Foundation of a benchtop screw driving robot, above its electrics. 200 a year. Datum: machine centre, top face z 0, y rearward, mm.
- Table rail 15 × 330, centred (44,28), along y, base z −3: eight M3, pitch 40
- Motor below, axis (71,−128): pilot 38.1, M4 on 47.14 square; pulley hub 16
- Idler block 36 × 12 × 6, centred (71,177), flush, slides ±3; M5 (71,170)
- Sensor: M3 (9.2,102.5), (9.2,110.5)
- End blocks: M4, x 32/72, y −151/207
- Column (−97,149), cables inside: M8 ±35/±20; dowels 4 at (−35.5,−8.5), (35.5,8.5) from its centre
- Walls below, x ±147.2: M6 y −108/60/215; dowels 4, y −153/140
- Shelf: M5, x −135/−65, y −43/41
- Deck: M4 (−126,−160), (−126,−149), (126,−160), (±110,205)
- Leads: 4 at (−29.5,67.4), (−25,72.4), (−20.5,67.4); 4.5 at (−115,88); 3 at (−20,106.5)
- Strap socket (139,−130), 12 across
- Protective earth, lug below: M4 (−40,−152)
- Buttons occupy x>110, y −89 to 31
- Room 307 wide, and back to the rear panel at y 233.8; dropped screws stay above

Rail, motor, idler and column must agree with each other, so one plate carries them all. It is milled from 12 mm 6061-T6; a casting would need the same milling, so its pattern would save nothing.

The rail lies in a seat 3 deep and 15.5 wide. It is pushed against the left shoulder, and the spare 0.5 lets it drop in. Rail seat, dowel holes and threads are cut in one set-up. The motor's pilot, 38.15 across and 2 deep, is cut from below, with a 20 mm hole on for the pulley's hub.

The idler's pocket is 42.2 long for a 36 mm block, which gives the 6 mm of belt adjustment. Each dowel pair has one round hole and one slot, so spacing errors do not jam it.

The right edge is notched back to x = 104 for the buttons. Each lead has its own smooth hole, 4 to 6 mm across, so no screw passes beside it. A 44 × 40 opening leads the other cables into the column.

The model, in build123d:

```python
"""Bed plate. The datum of the machine: it carries the Y rail, the column and the shelf, and roofs the electrics. Origin: on its top face"""

import math
from itertools import product as pairs
from build123d import *

def grid(us, vs):
    return list(pairs(us, vs))


def both(half, middle=0):
    return middle - half, middle + half


def shifted(points, du=0, dv=0):
    return [(u + du, v + dv) for u, v in points]


THREAD_PITCH = {3: 0.5, 4: 0.7, 5: 0.8, 6: 1, 8: 1.25}
CLEARANCE = {3: 3.4, 4: 4.5, 5: 5.5, 6: 6.6, 8: 9}
LEAD_IN = 0.4
DOWEL_D = 4
DOWEL_SLOT = 6, 4.06  # length and width, for the second dowel of a pair
BASE_W, BASE_D = 310, 470
DECK = 115
SHELL_T, COVER_T = 1.5, 1.2
SHEET_PLAY = 0.3  # a side, between a folded and coated cover and what it slides over
SIDE = BASE_W / 2
REAR = BASE_D / 2
FACET_Y = (-89, 31)
STRAP_SOCKET_AT = (139, -130)
DECK_SCREWS = [(-126, -160), (-126, -149), (126, -160), (-110, 205), (110, 205)]
PRESENTER_LEAD_AT = (-115, 88)
PRESENTER_LEAD_D = 4.5
PLATE_T = 12
DECK_GAP = 10
INNER = SIDE - SHELL_T - SHEET_PLAY
BED_TOP = DECK - SHELL_T - DECK_GAP
FRAME_Y = -165, REAR - COVER_T
SIDE_PLATE_X = INNER - PLATE_T / 2
BED_SCREW_Y, BED_DOWEL_Y = (-108, 60, 215), (-153, 140)
FACET_ROOM = 104, FACET_Y[0] - 3, FACET_Y[1] + 3, 68  # x, y and y of the notch that the buttons hang in; the last number, a height in the walls below, is not used here
BED_EARTH_AT = (-40, -152)
RAILS = {15: (15, 10, 40, 4.5, 16, 4, 32, 42.1, 26.7, 20, 25, 4), 12: (12, 8, 25, 4.5, 13, 3, 27, 34.7, 21.7, 15, 20, 3.5), 9: (9, 6.5, 20, 3.5, 10, 2, 20, 39.9, 29.9, 16, 15, 3),
         "12 long": (12, 8, 25, 4.5, 13, 3, 27, 45.4, 32.4, 20, 20, 3.5)}
STEPPERS = {23: (56.4, 56, 47.14, 5.1, 5, 38.1, 1.6, 6.35, 21, 5, 14), 17: (42.3, 48, 31, 3, 4.5, 22, 2, 5, 24, 8, 9)}
SEAT_DEEP = 3
BELT_V = 27
IDLER_TRAVEL = 6
IDLER_BLOCK_U, IDLER_BLOCK_L, IDLER_BLOCK_W, IDLER_BLOCK_T, IDLER_SCREW_U = -10, 36, 12, 6, -17  # u from the pin, away from the motor
CARRIAGE_HALF = 45
CARRIAGE_MID = 8
FLAG_U = 41.5
FLAG_V = -23.3
FLAG_W = 12
SENSOR_SCREWS = grid(both(4), [-11.5])
BUFFER_L = 10
END_T = 10
HOME_LEAD = 5  # a flag enters its sensor's beam so far before the buffer, and on the buffer still has 7 to go
HOME_U = BUFFER_L + CARRIAGE_HALF + FLAG_U - FLAG_W / 2 + HOME_LEAD  # from the end block to the sensor
Y_COVER_X = 52
Y_ENDS = -146, 202  # inner faces of the end blocks
Y_END_SCREW_X = 20
TABLE_Y = 34
Y_AXIS = Pos(Y_COVER_X - CARRIAGE_MID, 0, BED_TOP) * Rot(0, 0, -90)
Y_LAYOUT = dict(rail=-sum(Y_ENDS) / 2, length=330, motor=128, idler=-187, sensor=HOME_U - Y_ENDS[1], carriage=-TABLE_Y)  # along u
COLUMN_AT = (-97, 149)
COLUMN_W = 88
COLUMN_D = 58
COLUMN_BOSS = 18
COLUMN_BOLTS = grid(both((COLUMN_W - COLUMN_BOSS) / 2), both((COLUMN_D - COLUMN_BOSS) / 2))
COLUMN_DOWELS = [(-35.5, -8.5), (35.5, 8.5)]
TUBE_D = 4
FIXTURE_Z = 174
PRESENTER_Y = -1
SHELF_POSTS = grid((-135, -65), both(42, PRESENTER_Y))
END_LINK_LIFT = 1
Y_CARRIER = dict(pitch=18, high=14, wide=26, wall=4, bend=52, radius=(FIXTURE_Z - DECK - 14) / 2 - END_LINK_LIFT, links=14)
Y_CARRIER_X, Y_CARRIER_PINS = -25, (4, -52)
Y_CARRIER_AT = Pos(Y_CARRIER_X, Y_CARRIER_PINS[0], DECK + END_LINK_LIFT + Y_CARRIER["high"] / 2) * Rot(0, 0, -90) * Rot(90, 0, 0)
Y_CARRIER_WAY = (Y_CARRIER_X, 66)
FIXTURE_LEAD_D = 4  # the valves and the switches have a lead each, thin enough for the Y carrier's bend
DECK_LEADS = dict(air=(-4.5, 0, TUBE_D), valves=(0, 5, FIXTURE_LEAD_D), switches=(4.5, 0, FIXTURE_LEAD_D))
BEND = 3.5


def set_back(diameter, rise):
    """How far behind its hole in the deck's rubber grommet a lead comes up, if it is to lie level so far above the deck."""
    radius = BEND * diameter
    return radius - math.sqrt(radius ** 2 - max(radius - rise, 0) ** 2)


DECK_RISERS = {name: (Y_CARRIER_WAY[0] + x, Y_CARRIER_WAY[1] + y + set_back(diameter, Y_CARRIER_AT.position.Z - DECK)) for name, (x, y, diameter) in DECK_LEADS.items()}
BED_LEADS = {name: (DECK_RISERS[name], diameter) for name, (_, _, diameter) in DECK_LEADS.items()} | dict(presenter=(PRESENTER_LEAD_AT, PRESENTER_LEAD_D), sensor=((-20, -Y_LAYOUT["sensor"]), 3))


def top(points, z):
    return [Pos(x, y, z) for x, y in points]


def under(points, z):
    return [Pos(x, y, z) * Rot(180, 0, 0) for x, y in points]


def on(frames, places):
    return [frame * place for frame in (frames if isinstance(frames, list) else [frames]) for place in places]


def square(pitch):
    return grid(both(pitch / 2), both(pitch / 2))


def rail_holes(size, length):
    pitch = RAILS[size][2]
    count = int((length - 12) // pitch) + 1
    return [((k - (count - 1) / 2) * pitch, 0) for k in range(count)]


def outline(*corners):
    """A polygon; a corner's third number is its radius."""
    with BuildSketch() as shape:
        Polygon(*[corner[:2] for corner in corners], align=None)
        for u, v, *radius in corners:
            if radius and radius[0]:
                fillet(shape.vertices().sort_by_distance((u, v, 0))[0], radius[0])
    return shape.sketch


def window(u0, u1, v0, v1, radius=0):
    return outline((u0, v0, radius), (u1, v0, radius), (u1, v1, radius), (u0, v1, radius))


def pad(sketch, plane, start, end, mode=Mode.ADD):
    extrude(plane.offset(start) * sketch, amount=end - start, dir=plane.z_dir, mode=mode)


def pocket(sketch, plane, start, end):
    pad(sketch, plane, start, end, Mode.SUBTRACT)


def turned(*profile):
    """A solid of revolution from (diameter, z) corners."""
    with BuildPart() as solid:
        with BuildSketch(Plane.XZ):
            Polygon(*[(d / 2, z) for d, z in profile], align=None)
        revolve(axis=Axis.Z)
    return solid.part


def sink(places, *profile):
    tool = turned((0, 0), *profile, *([(0, profile[-1][1])] if profile[-1][0] else []))
    with Locations(*places):
        add(tool, mode=Mode.SUBTRACT)


def drilled(places, diameter, depth):
    sink(places, (diameter, 0), (diameter, -depth))


def clearance(places, size, depth):
    drilled(places, CLEARANCE[size], depth)


def tapped(places, size, depth):
    """The thread at its major diameter; the tap drill runs on three pitches."""
    core, floor = round(size - THREAD_PITCH[size], 1), depth + 3 * THREAD_PITCH[size]
    sink(places, (size, 0), (size, -depth), (core, -depth), (core, -floor), (0, -floor - 0.18 * core))


def reamed(places, diameter, depth):
    """An H7 seat with its lead-in."""
    sink(places, (diameter + 2 * LEAD_IN, 0), (diameter, -LEAD_IN), (diameter, -depth))


def slot(u, v, length, width, turn=0):
    with BuildSketch() as shape:
        with Locations((u, v)):
            SlotOverall(length, width, rotation=turn)
    return shape.sketch


def dowel_slot(hole, at):
    """Takes the second dowel of a pair, and points at the round hole that takes the first."""
    return slot(*at, *DOWEL_SLOT, math.degrees(math.atan2(hole[1] - at[1], hole[0] - at[0])))


def idler_place(frame, layout):
    """On the idler's axis; its x points away from the motor."""
    return frame * Pos(layout["idler"], BELT_V) * Rot(0, 0, 180)


def belt_axis_seats(frame, layout):
    """The seats and threads for the rail, the motor, the sliding idler and the home sensor."""
    face, half = Plane(frame), layout["length"] / 2 + 4
    pocket(window(*both(half, layout["rail"]), -RAILS[15][0] / 2, RAILS[15][0] / 2 + 0.5, 3.5), face, -SEAT_DEEP, 0)  # the rail lies against the -v shoulder
    tapped(on(frame, top(shifted(rail_holes(15, layout["length"]), layout["rail"]), -SEAT_DEEP)), 3, PLATE_T - SEAT_DEEP)
    motor = (layout["motor"], BELT_V)
    pilot = STEPPERS[23][5] + 0.05
    sink(on(frame, under([motor], -PLATE_T)), (pilot + 2 * LEAD_IN, 0), (pilot, -LEAD_IN), (pilot, -2), (20, -2), (20, -PLATE_T))
    tapped(on(frame, under(shifted(square(STEPPERS[23][2]), *motor), -PLATE_T)), 4, PLATE_T)
    idler = idler_place(frame, layout)
    pocket(slot(IDLER_BLOCK_U, 0, IDLER_BLOCK_L + IDLER_TRAVEL + 0.2, IDLER_BLOCK_W + 0.2), Plane(idler), -IDLER_BLOCK_T, 0)
    tapped(on(idler, top([(IDLER_SCREW_U, 0)], -IDLER_BLOCK_T)), 5, PLATE_T - IDLER_BLOCK_T)
    tapped(on(frame, top(shifted(SENSOR_SCREWS, layout["sensor"], FLAG_V), 0)), 3, PLATE_T)


(y0, y1), (notch_x, notch_y0, notch_y1, _) = FRAME_Y, FACET_ROOM
column_dowels, side_dowels = shifted(COLUMN_DOWELS, *COLUMN_AT), [grid([x], BED_DOWEL_Y) for x in both(SIDE_PLATE_X)]
with BuildPart() as bed:
    pad(outline((-INNER, y0, 3), (INNER, y0, 3), (INNER, notch_y0), (notch_x, notch_y0, 10), (notch_x, notch_y1, 10), (INNER, notch_y1), (INNER, y1 - 1, 3), (-INNER, y1 - 1, 3)), Plane.XY, -PLATE_T, 0)
    pocket(window(*both(22, COLUMN_AT[0]), *both(20, COLUMN_AT[1]), 10), Plane.XY, -PLATE_T, 0)
    for at, diameter in BED_LEADS.values():  # smooth, and too close for a screw to pass
        reamed(top([at], 0), math.ceil(diameter + 1), PLATE_T)
    belt_axis_seats(Pos(0, 0, -BED_TOP) * Y_AXIS, Y_LAYOUT)
    tapped(top(grid(both(Y_END_SCREW_X, Y_COVER_X), (Y_ENDS[0] - END_T / 2, Y_ENDS[1] + END_T / 2)) + DECK_SCREWS + [BED_EARTH_AT], 0), 4, PLATE_T)
    tapped(top(SHELF_POSTS, 0), 5, PLATE_T)
    clearance(top(grid(both(SIDE_PLATE_X), BED_SCREW_Y), 0), 6, PLATE_T)
    clearance(top(shifted(COLUMN_BOLTS, *COLUMN_AT), 0), 8, PLATE_T)
    reamed(top(column_dowels[:1], 0) + under([hole for hole, _ in side_dowels], -PLATE_T), DOWEL_D, PLATE_T)
    for pair in (column_dowels, *side_dowels):
        pocket(dowel_slot(*pair), Plane.XY, -PLATE_T, 0)
    drilled(top([STRAP_SOCKET_AT], 0), 20, PLATE_T)

result = bed.part
```
